- Makes the sliding electrical contact between a copper tube and a round pin, at 30 A.
- Tube: bore 4.5 mm. Three inward dimples, 0.25 mm high, close the rear of the band's room; a bead 0.15 mm high closes the front, 8.6 mm ahead. Both are formed after the band is in.
- Pin: 4.0 mm within 0.05, with a rounded nose 1 mm long. It enters from the front, and its tip stops between 0.5 and 2 mm from the rear end of the room.
- The band's own metal may add at most 0.15 milliohm.
- It must keep its pressure at 105 °C for about 25 years.
- Yearly need: 2,000,000.

Pressure that lasts at 105 °C calls for beryllium copper, which conducts only about a quarter as well as copper. The current path is therefore kept short and wide. Eleven leaves, 0.9 by 0.12 mm, bow inward to a waist and feed current to both ends, through 2.4 mm² in all. Over about 3.6 mm each way that is roughly 0.11 milliohm.

The waist is 3.7 mm across, so the pin lifts each leaf by 0.15 mm and gets an estimated 0.7 N from each. It lies 5 mm from the rear, so even the shallowest pin passes it by 3 mm.

A hoop 1.2 mm long joins the leaves at the rear. Its open seam lets it spring, and it is 0.04 mm larger than the bore, so it stays put during staking. The leaves' free tips bear on the tube behind the bead. The band is slit and bowed flat from hardened strip, wrapped and silver-plated.

The part in FreeCAD (millimetres):

```python
"""Spring band. A hoop with leaves that bow in to a waist; their tips bear on the tube."""

import FreeCAD as App
import Part
from FreeCAD import Vector
from math import cos, radians, sin

STRIP_T = 0.35
TUBE_D = 5.2
BEAD_AT = 34.8
DIMPLE_AT = 25.2
DIMPLE_L = 1.4
DIMPLE_RAMP = 0.3
BAND_T, BAND_HOOP, BAND_BEND_R, BAND_GAP, BAND_WAIST_D, BAND_WAIST_AT = 0.12, 1.2, 0.25, 0.3, 3.7, 5
LEAVES, LEAF_W, LEAF_ROOT, BAND_GRIP = 11, 0.9, 1.4, 0.04
TUBE_R = TUBE_D / 2
BAND_R, BAND_AT = TUBE_R - STRIP_T, DIMPLE_AT + DIMPLE_L / 2 + DIMPLE_RAMP
BAND_L = BEAD_AT - BAND_AT
BAND_HOOP_R = (BAND_R + BAND_GRIP / 2 - BAND_T - BAND_BEND_R) * cos(radians(180 / LEAVES)) + BAND_BEND_R
LEAF_TIP_R = (BAND_R**2 - LEAF_W**2 / 4) ** 0.5


def wall(skin, thickness):
    """The outline of a sheet wall under an (x, radius) skin."""
    return *skin, *[(x, r - thickness) for x, r in reversed(skin)]


def around(shape, count, start=0):
    return [shape.rotated(Vector(0, 0, 0), Vector(1, 0, 0), start + k * 360 / count) for k in range(count)]


def split_hoop(sides, inside, bend_radius, thickness, gap, length):
    """A strip wrapped to a polygon, inside measured to its flats, open at the top corner."""
    skins = []
    for grow in (thickness, 0):
        corner_r = (inside + grow) / cos(radians(180 / sides))
        angles = [radians(k * 360 / sides) for k in range(sides)]
        points = [Vector(0, -corner_r * sin(a), corner_r * cos(a)) for a in angles]
        skin = Part.Face(Part.makePolygon(points + points[:1])).extrude(Vector(length, 0, 0))
        corners = [e for e in skin.Edges if e.BoundBox.XLength > length / 2]
        skins.append(skin.makeFillet(bend_radius + grow, corners))
    outer, inner = skins
    opening = Part.makeBox(length, gap, 2 * inside, Vector(0, -gap / 2, 0))
    return outer.cut(inner).cut(opening)


hoop, waist = BAND_HOOP_R + BAND_T, BAND_WAIST_D / 2 + BAND_T
band = split_hoop(LEAVES, BAND_HOOP_R, BAND_BEND_R, BAND_T, BAND_GAP, BAND_HOOP)

outline = wall([(BAND_HOOP, hoop), (LEAF_ROOT, hoop), (BAND_WAIST_AT, waist), (BAND_L, LEAF_TIP_R)], BAND_T)
points = [Vector(x, -LEAF_W / 2, r) for x, r in outline]
leaf = Part.Face(Part.makePolygon(points + points[:1])).extrude(Vector(0, LEAF_W, 0))

result = band.multiFuse(around(leaf, LEAVES, 180 / LEAVES)).removeSplitter()
Part.show(result)
```
